- Front half of a crawler's tilting camera head. It holds the camera and rangefinder and keeps water out, briefly at 0.4 m depth.
- Datum: the tilt axis (x) at mid-head; y points back, z up.
- The head turns ±90 degrees in a gap 52 mm wide. The free radius is 38 mm up to x = ±19 and falls to 28 mm at x = ±25.
- An aluminium rear half meets it in the plane y = 0, with four 2.2 mm thread-forming screws at x = ±13.5, z = ±15.
- Two pivots are gripped between the halves: 13 mm collars, 10.5 across their flats, from 18.5 to 22 mm each side; 10 mm shafts beyond. Peak torque 0.28 N m.
- Camera: body 16 x 16 x 8, lens barrel 10 mm, at z = 5. Rangefinder: body 10 x 9 x 8, barrel 7 mm, at z = -9. Both bodies seat at y = -16, and their windows end at y = -28.3.
- The joint will be bedded in sealant.
- 150 a year.

The outside is half a drum, 48 mm in diameter and 50 long, with 10 mm rounded edges. That leaves 1 mm at each side of the gap. A tapering snout runs forward to y = -28, so the windows stand 0.3 mm proud and nothing cuts into their view.

Behind the snout the front is solid up to a flat face at y = -16. Both sensors are bonded there, with their barrels in bores of 10.4 and 7.4 mm. Elsewhere the wall is 2 mm.

Material is also left round the four screws, in 7.6 mm columns, and round the pivots. Each collar has a squared pocket that holds its flats, so the tilt torque does not rest on sealant.

PA12 is sintered, since a mould would not repay its cost at 150 a year. The build runs along the tilt axis. Paint then shuts the pores.

CAD program (build123d, mm):

```python
"""Head front."""

import math
from functools import cache
from build123d import *

PILOT_D = 1.7
SINTER_PLAY = 0.4
PIVOT_START = 18.5
PIVOT_COLLAR = 3.5
PIVOT_AF = 10.5
HEAD_R, HEAD_HALF, HEAD_EDGE, SNOUT_Y, HEAD_LENS, HEAD_RANGER, HEAD_PAD = 24, 25, 10, -28, 5, -9, -16
SNOUT_EDGE = 1.2
HEAD_SCREWS = [(x, z) for x in (-13.5, 13.5) for z in (-15, 15)]
CUT = Mode.SUBTRACT
ON = (Align.CENTER, Align.CENTER, Align.MIN)


def outline(corners):
    """A face through corners (x, y) or (x, y, radius)."""
    points, runs = [Vector(*c[:2]) for c in corners], []
    for k, (corner, here) in enumerate(zip(corners, points)):
        back, on = (points[k - 1] - here).normalized(), (points[(k + 1) % len(points)] - here).normalized()
        if len(corner) > 2:
            half = math.radians(back.get_angle(on)) / 2
            reach, crown = corner[2] / math.tan(half), corner[2] / math.sin(half) - corner[2]
            runs.append([here + back * reach, here + (back + on).normalized() * crown, here + on * reach])
        else:
            runs.append([here])
    edges = []
    for run, following in zip(runs, runs[1:] + runs[:1]):
        edges += [Edge.make_three_point_arc(*run)] if len(run) > 1 else []
        edges += [Edge.make_line(run[-1], following[0])] if (run[-1] - following[0]).length > 1e-6 else []
    face = Face(Wire(edges))
    return face if face.normal_at().Z > 0 else -face


def block(x, y, z, mode=Mode.ADD):
    with Locations((min(x), min(y), min(z))):
        Box(abs(x[1] - x[0]), abs(y[1] - y[0]), abs(z[1] - z[0]), align=Align.MIN, mode=mode)


def rod(d, start, way, length, mode=Mode.ADD):
    with Locations(Plane(start, z_dir=way)):
        Cylinder(d / 2, length, align=ON, mode=mode)


PIVOT_COLLAR_D = 13


@cache
def head_drum():
    """x is the tilt axis."""
    with BuildPart() as drum:
        rod(2 * HEAD_R, (-HEAD_HALF, 0, 0), (1, 0, 0), 2 * HEAD_HALF)
        fillet(drum.edges().filter_by(GeomType.CIRCLE), HEAD_EDGE)
    return drum.part


@cache
def make_head_front():
    drum = head_drum()
    with BuildPart() as room:
        rod(2 * HEAD_R - 4, (2 - HEAD_HALF, 0, 0), (1, 0, 0), 2 * HEAD_HALF - 4)
        fillet(room.edges().filter_by(GeomType.CIRCLE), HEAD_EDGE - 2)
        block((-30, 30), (HEAD_PAD, -30), (-30, 30), CUT)
        with Locations([Plane((x, 0, z), z_dir=(0, 1, 0)) for x, z in HEAD_SCREWS]):
            Cylinder(3.8, 50, mode=CUT)
        with Locations([Plane((side * (PIVOT_START - 2), 0, 0), z_dir=(side, 0, 0)) for side in (1, -1)]):
            Cylinder(9, 10, align=ON, mode=CUT)
    with BuildPart() as front:
        add(drum)
        for y, grow in ((HEAD_PAD + 2, 4), (SNOUT_Y, 0)):
            with BuildSketch(Plane.XZ.offset(-y)):
                add(outline([(-6.5 - grow, -15 - grow / 3, 3), (6.5 + grow, -15 - grow / 3, 3), (9.5 + grow, 13.5 + grow / 3, 7.5), (-9.5 - grow, 13.5 + grow / 3, 7.5)]))
        loft()
        fillet(front.edges().group_by(Axis.Y)[0], SNOUT_EDGE)
        block((-30, 30), (0, 30), (-30, 30), CUT)
        add(room.part, mode=CUT)
        rod(10 + SINTER_PLAY, (-HEAD_HALF, 0, 0), (1, 0, 0), 2 * HEAD_HALF, CUT)
        with Locations([(side * (PIVOT_START + PIVOT_COLLAR / 2), 0, 0) for side in (1, -1)]):
            Box(PIVOT_COLLAR + SINTER_PLAY, PIVOT_AF, PIVOT_COLLAR_D + SINTER_PLAY, mode=CUT)
        rod(10 + SINTER_PLAY, (0, HEAD_PAD, HEAD_LENS), (0, -1, 0), 20, CUT)
        rod(7 + SINTER_PLAY, (0, HEAD_PAD, HEAD_RANGER), (0, -1, 0), 20, CUT)
        with Locations([Plane((x, 0, z), z_dir=(0, -1, 0)) for x, z in HEAD_SCREWS]):
            Cylinder(PILOT_D / 2, 6.5, align=ON, mode=CUT)
    return front.part


result = make_head_front()
```
